A bolt cutter's jaws each swing 13° on a pivot, and I need that pivot: two a tool, 100,000 a year.

Measure from the outer face of the front plate. The front plate fills 0 to 6 mm, the jaw 6.1 to 18.1 mm and the rear plate 18.2 to 24.2 mm. All three have reamed 14 mm holes, and the plates are countersunk to 15 mm on their outer faces. Behind the rear plate come a washer, 10.5 x 25 x 4 mm, and an M10 locknut 11.4 mm high.

The jaw pushes sideways with 61 kN, which the two plates share. It must turn freely, and the fitter must be able to set its total side play to about 0.2 mm with the nut, whatever the plates measure. The tool gets wet and is oiled now and then. The other pivot is 45 mm away.

Two demands shape this bolt: 61 kN in double shear, and side play that the nut alone decides.

The plain shank is 13.85 mm in diameter, 0.15 mm under the holes. Each shear plane takes 30,500/151 = 202 MPa, which hardened 23MnB4 carries easily. Bending asks more: with the load spread evenly over jaw and plates, its lever is 6.1 mm, and 30,500 x 6.1/261 = 713 MPa. The bolt is therefore hardened and tempered to class 10.9, which yields at 940 MPa; class 8.8, at 640 MPa, could bend. The bolt is cold headed, its thread is rolled, and it is blackened.

The shank ends at 23.2 mm, 1 mm inside the rear plate. The washer therefore meets the plate and never the shoulder. Run down snug and backed off an eighth of a turn, the nut leaves 1.5/8 = 0.19 mm.

The M10 thread starts two pitches beyond the shank, as rolling needs. The bolt is 42 mm long under the head, so it stands 2.4 mm out of the nut. The head is an 18 mm hexagon, 7.5 mm high, with a 0.2 mm radius beneath it that the countersink clears.

CAD program (CadQuery, mm):

```python
"""Jaw bolt."""

from math import cos, radians, tan
import cadquery as cq

PIVOT_D = 14
PLAY = 0.15
SIDE_PLAY = 0.1
JAW_T = 12
STRAP_T = 6
JAW_GRIP = JAW_T + 2 * SIDE_PLAY + 2 * STRAP_T  # the locknut sets the side play: run down snug, then backed off an eighth of a turn
TAKE_UP = 1  # the shank ends this far inside the rear strap, so that the washer never meets its shoulder
JAW_BOLT = (18, 7.5, [(PIVOT_D - PLAY, JAW_GRIP - TAKE_UP)], 10, 42)
NECK_R, TIP_CHAMFER, PITCH, THREAD_RUNOUT = 0.2, 0.8, {10: 1.5, 8: 1.25}, 2  # the run-out is in pitches


def hexagon(flats, height):
    """Stands on z = 0, its top corners turned off at 30 degrees."""
    corner = flats / 2 / cos(radians(30))
    prism = cq.Workplane("XY").polygon(6, 2 * corner).extrude(height)
    return (
        cq.Workplane("XZ")
        .polyline([(0, 0), (flats, 0), (flats, height - flats / 2 * tan(radians(30))), (flats / 2, height), (0, height)])
        .close()
        .revolve(360, (0, 0), (0, 1))
        .intersect(prism)
    )


def roll_blank(thread):
    """The diameter on which a thread is rolled."""
    return thread - 0.65 * PITCH[thread]


def thread_start(lands, thread):
    return lands[-1][1] + THREAD_RUNOUT * PITCH[thread]


def make_bolt(flats, head, lands, thread, length):
    """A pivot bolt with plain lands; the origin is under the head."""
    start = thread_start(lands, thread)
    bolt = hexagon(flats, head)
    for d, end in (*lands, (roll_blank(thread), start)):
        bolt = bolt.union(cq.Workplane("XY").circle(d / 2).extrude(-end))
    bolt = bolt.union(cq.Workplane("XY", origin=(0, 0, -start)).circle(thread / 2).extrude(start - length))
    bolt = bolt.edges("%CIRCLE").filter(lambda e: abs(e.Center().z) < 1e-5).fillet(NECK_R)
    return bolt.faces("<Z").edges().chamfer(TIP_CHAMFER)


result = make_bolt(*JAW_BOLT)
```
